- Double-acting piston of a small air gripper, 4 to 6.5 bar, stroke 2.98 upward.
- Datum: centre of the gripper's base, Z up, piston at its lowest, sizes in mm.
- Cylinder: oval 21.5 × 15.8, R5.5, parallel from Z 14.3 to its roof at 20.4, which is the upper stop. A quad ring 17.17 × 1.78 seals it.
- Room below: a 13.6 round well from Z 1 to 7, then an oval 19.6 × 13.9 up to Z 13.1, with the cylinder's wider lead-in above it.
- Rod: ends at Z 3.2 with a 4.18 round pilot, flats 3.58 apart, and an M2.5 thread for a countersunk screw from below. The rod is guided elsewhere and carries the piston.
- Spring: 11 outside, 8.2 inside, pressing down from Z 21.0; 17.8 long here, 71 N. A fixed 7.6 bush stands inside it down to Z 11.
- Two 3 × 1 magnets must work switches at X ±2.5, Y −11.7.
- At 6.5 bar the rod joint carries 191 N of air and the spring's force, up to 91 N, together.
- 1,500 a year.

The spring needs 17.8 mm of length, so it sinks into a cup that hangs below the oval land. The piece is milled from 7075-T6 and anodised. Land, seal groove and rod socket come from one set-up, which keeps the seal true to the rod.

The land is 0.15 mm smaller than the bore on every side, so only the quad ring touches. Its groove, 1.4 mm deep, stretches the ring by 2.7 percent.

The cup's floor is 1.9 mm thick and carries the whole drive. The cup's 0.8 mm wall is too thin to keep the floor's rim from tilting, so the floor counts as held at the hub alone. With 282 N on a 3 mm lever and 17 mm of hub circumference, bending is about 83 MPa at the hub; 7075-T6 yields at about 500. Radii of 0.2 mm ease its corners, and they end outside the spring's coils.

The hub's socket has two flats, which clock the oval to its bore. A channel 12 mm wide and 0.3 mm deep across the top lets air in while the piston rests on the roof. The magnets sit in pockets in the front skirt.

The part in FreeCAD (millimetres):

```python
"""Piston. The origin lies in the middle of its underside, 1.3 above the gripper's base.

Heights count from there; only roof_z and piston_z count from the base.
"""

import math
import FreeCAD as App
import Part
from FreeCAD import Vector

edge_break = 0.2
lead_in = 0.3
jaw_stroke = 2.5
wedge_angle = 40
pilot_d = 4.2
pilot_flats = 3.6
pilot_corner = 1
bore_length, bore_width, bore_radius, roof_z = 21.5, 15.8, 5.5, 20.4
piston_z, piston_play = 1.3, 0.15  # the rod carries the piston, and only its seal touches the bore
cup_d, cup_floor, spring_pocket = 13, 1.9, 11.4
cup_root = 0.2  # radius where the floor, which carries the whole drive, meets hub and wall; it ends outside the spring
hub_d, hub_z, rod_socket = 5.4, 3.3, 1.4
skirt_z, skirt_relief, land_z = 6.9, 1.2, 12.2
ring_z = 14
ring_groove_depth = 1.55
ring_groove_width = 2
air_way_width, air_way_depth = 12, 0.3  # lets air onto the piston at the roof
piston_hole = 2.7
piston_screw_head = 5.6
magnet_d = 3
magnet_play = 0.1
magnet_pitch = 8.8
magnet_y = -5.65
magnet_z = 9.5
slant = math.radians(wedge_angle)
piston_stroke = jaw_stroke / math.tan(slant)
piston_height = roof_z - piston_stroke - piston_z


def pair(pitch, y):
    return [(-pitch / 2, y), (pitch / 2, y)]


magnets = pair(magnet_pitch, magnet_z)


def oval(bottom, top, grow):
    """Block with the section of the cylinder, larger by grow on every side."""
    length, width, height = bore_length + 2 * grow, bore_width + 2 * grow, top - bottom
    block = Part.makeBox(length, width, height, Vector(-length / 2, -width / 2, bottom))
    uprights = [e for e in block.Edges if e.BoundBox.ZLength > height / 2]
    return block.makeFillet(bore_radius + grow, uprights)


def pilot(z):
    """Section of the piston's socket."""
    r, flat = pilot_d / 2, pilot_flats / 2
    # Centre of the corner's radius, its middle, and its end on the circle
    y = flat - pilot_corner
    x = math.sqrt((r - pilot_corner) ** 2 - y ** 2)
    angle = math.atan2(y, x)
    middle = (angle + math.pi / 2) / 2
    mx, my = x + pilot_corner * math.cos(middle), y + pilot_corner * math.sin(middle)
    ex, ey = r * math.cos(angle), r * math.sin(angle)
    edges = []
    for s in (1, -1):
        edges += [
            Part.LineSegment(Vector(-s * x, s * flat, z), Vector(s * x, s * flat, z)).toShape(),
            Part.Arc(Vector(s * x, s * flat, z), Vector(s * mx, s * my, z), Vector(s * ex, s * ey, z)).toShape(),
            Part.Arc(Vector(s * ex, s * ey, z), Vector(s * r, 0, z), Vector(s * ex, -s * ey, z)).toShape(),
            Part.Arc(Vector(s * ex, -s * ey, z), Vector(s * mx, -s * my, z), Vector(s * x, -s * flat, z)).toShape(),
        ]
    return Part.Face(Part.Wire(edges))


# Oval piston with a cup for the spring
head = oval(land_z, piston_height, -piston_play)
head = head.makeChamfer(lead_in, [e for e in head.Edges if e.CenterOfMass.z > piston_height - 0.01])
piston = Part.makeCylinder(cup_d / 2, skirt_z)
piston = piston.multiFuse([oval(skirt_z, land_z, -skirt_relief), head]).removeSplitter()

# Groove for the quad ring, and the air way across the top
ring_bottom, ring_top = ring_z - ring_groove_width / 2, ring_z + ring_groove_width / 2
piston = piston.cut(oval(ring_bottom, ring_top, 1).cut(oval(ring_bottom, ring_top, -ring_groove_depth)))
piston = piston.cut(Part.makeBox(2 * bore_length, air_way_width, 2 * air_way_depth,
                                 Vector(-bore_length, -air_way_width / 2, piston_height - air_way_depth)))

# Spring pocket round a hub, socket for the rod, screw hole and magnet pockets
piston = piston.cut(Part.makeCylinder(spring_pocket / 2, piston_height - cup_floor, Vector(0, 0, cup_floor)))
piston = piston.fuse(Part.makeCylinder(hub_d / 2, hub_z)).removeSplitter()
piston = piston.makeFillet(cup_root, [e for e in piston.Edges
                                      if isinstance(e.Curve, Part.Circle) and abs(e.CenterOfMass.z - cup_floor) < 0.01])
piston = piston.cut(pilot(hub_z - rod_socket).extrude(Vector(0, 0, rod_socket)))
socket_rim = [e for e in piston.Edges
              if abs(e.CenterOfMass.z - hub_z) < 0.01 and e.Length < math.pi * pilot_d]
piston = piston.makeChamfer(edge_break, socket_rim)
piston = piston.cut(Part.makeCylinder(piston_hole / 2, hub_z))
piston = piston.cut(Part.makeCone(piston_screw_head / 2, 0, piston_screw_head / 2))
for x, z in magnets:
    piston = piston.cut(Part.makeCylinder((magnet_d + magnet_play) / 2, bore_width,
                                          Vector(x, magnet_y, z), Vector(0, -1, 0)))

result = piston.removeSplitter()
Part.show(result)
```
